Ten of these rails carry the ball slides of five battery trays, on both sides of a cabinet; an eleventh carries two 16 mm cables, 40 mm apart, and a thin pair of wires between them. From the middle of the face that takes the slide, the uprights' lips lie behind the rail beyond 370 mm to front and rear, with M6 screws at ±381 mm, 46 mm up and down. The slide is 750 mm long and 76 mm high, with M6 screws at mid-height at -325, 25, 315 and 360 mm (front positive). A cross rail is screwed on at -362 mm, 20 mm up and down. Behind the lips' plane 24 mm are free. A rail bears half a 184 kg tray, whose centre runs out to 787 mm. Annual quantity: 11,000.

A drawn tray levers on the rail's front end: 0.9 kN x (787 + 381) / 762 = 1.4 kN on two M6 screws. The rear screws hold down the difference, 0.5 kN, so the rail's bending stays under 0.5 kN x 762 mm / 8,200 mm³ = 46 MPa. A channel of 2 mm galvanised sheet, turret punched and bent, does this.

- **Height 120 mm.** The end screws sit above and below the slide, so their heads clear it. The flat end tongues are 111 mm high and keep 6 mm of sheet outside the holes.
- **Flanges 18 mm deep, turned away from the slide.** They fit in the space behind and stop 2 mm short of the lips; only the tongues, 788 mm overall, lie on the uprights.
- **End holes slotted by 2 mm** along the rail, to take up the frame's tolerance.

Slide and cross-rail holes are symmetrical about mid-height, so the rail turned over serves the other side. Every rail also has the six clip holes and four pairs of tie slots that only the cable rail uses; that keeps it to one part.

CAD program (CadQuery, mm):

```python
"""Slide rail. The origin is the middle of the face that takes the slide. Turned over, it serves the other side."""

import cadquery as cq

BOTH = (-1, 1)
CLEAR = {4: 4.5, 5: 5.5, 6: 6.6, 8: 9, 10: 11}  # clearance holes, ISO 273 medium
CLINCH_HOLE = {4: 5.4, 5: 6.4, 6: 8.7}
RELIEF = 0.5  # from a bend to the end of the flange next to it
TIE_BAR, TIE_SLOT = 5, (7, 3)  # a cable tie goes round the bar between two slots
DEPTH = 830
SKIN = 1.5
DOOR_DEPTH = 21
DOOR_GAP = 4
BODY_Y = (DEPTH - DOOR_DEPTH - DOOR_GAP) / 2
RETURN_PLAY = 1  # between the frame and each return of a side panel
FRAME_Y = BODY_Y - SKIN - RETURN_PLAY
UPRIGHT_LIP = 30
LIP_HOLE_INSET = 19
BLOCK_W = 169
ROW_GAP = 15
ROW_PITCH = BLOCK_W + ROW_GAP
SLIDE_SCREW_Y = (-325, 25, 315, 360)
SLIDE_RAIL_L, SLIDE_RAIL_H, SLIDE_RAIL_LIP, SLIDE_RAIL_T = 788, 120, 18, 2
SLIDE_RAIL_SCREW_AT, SLIDE_RAIL_PLAY = [(sy * (FRAME_Y - LIP_HOLE_INSET), sz * 46) for sy in BOTH for sz in BOTH], 2
TRAY_T = 1.5
SPACER_W = 12
TRAY_L = 4 * ROW_PITCH - SPACER_W + 2 * TRAY_T
TRAY_REAR = FRAME_Y - TRAY_L
CONNECTOR_D = 28
CONNECTOR_GAP = 1
SOCKET_RAIL_Y = TRAY_REAR - 2 * CONNECTOR_D - CONNECTOR_GAP
SOCKET_RAIL_SCREW_AT = [(SOCKET_RAIL_Y + 22, s * 20) for s in BOTH]
LEAD_CLIP = dict(d=16, w=12, t=1.4, reach=16, m=5)
MINUS_RISE, PILOT_RISE, PLUS_RISE = -15, 5, 25  # along the lead rail, about its middle
MINUS_CLIP_Y, PLUS_CLIP_Y, PILOT_TIE_Y = (-270, -40, 190), (-270, -80, 110), [140 * k - 290 for k in range(4)]


def bar(x, length, height, r):
    """A bar along y from the lips' edge to x, with its two edges at x rounded."""
    return (
        cq.Workplane("XY")
        .box(SLIDE_RAIL_LIP + x, length, height, centered=(False, True, True))
        .translate((-SLIDE_RAIL_LIP, 0, 0))
        .edges("|Y and >X")
        .fillet(r)
    )


t, top = SLIDE_RAIL_T, SLIDE_RAIL_H / 2
tongue = top - 2 * t - RELIEF
flange_l = 2 * (FRAME_Y - UPRIGHT_LIP - 2)
clips = [(y, MINUS_RISE - LEAD_CLIP["reach"]) for y in MINUS_CLIP_Y] + [(y, PLUS_RISE + LEAD_CLIP["reach"]) for y in PLUS_CLIP_Y]
ties = [(y, PILOT_RISE + s * (TIE_BAR + TIE_SLOT[1]) / 2) for y in PILOT_TIE_Y for s in BOTH]

rail = bar(0, flange_l, SLIDE_RAIL_H, 2 * t).cut(bar(-t, flange_l + 2, SLIDE_RAIL_H - 2 * t, t))
rail = rail.union(
    cq.Workplane("XY").box(t, SLIDE_RAIL_L, 2 * tongue).translate((-t / 2, 0, 0))
)
rail = (
    rail.copyWorkplane(cq.Workplane("YZ"))
    .pushPoints(SLIDE_RAIL_SCREW_AT)
    .slot2D(SLIDE_RAIL_PLAY + CLEAR[6], CLEAR[6])
    .cutBlind(-t)
    .pushPoints(ties)
    .slot2D(*TIE_SLOT)
    .cutBlind(-t)
    .pushPoints([(y, 0) for y in SLIDE_SCREW_Y] + SOCKET_RAIL_SCREW_AT)
    .circle(CLINCH_HOLE[6] / 2)
    .cutBlind(-t)
    .pushPoints(clips)
    .circle(CLINCH_HOLE[5] / 2)
    .cutBlind(-t)
)

result = rail
```
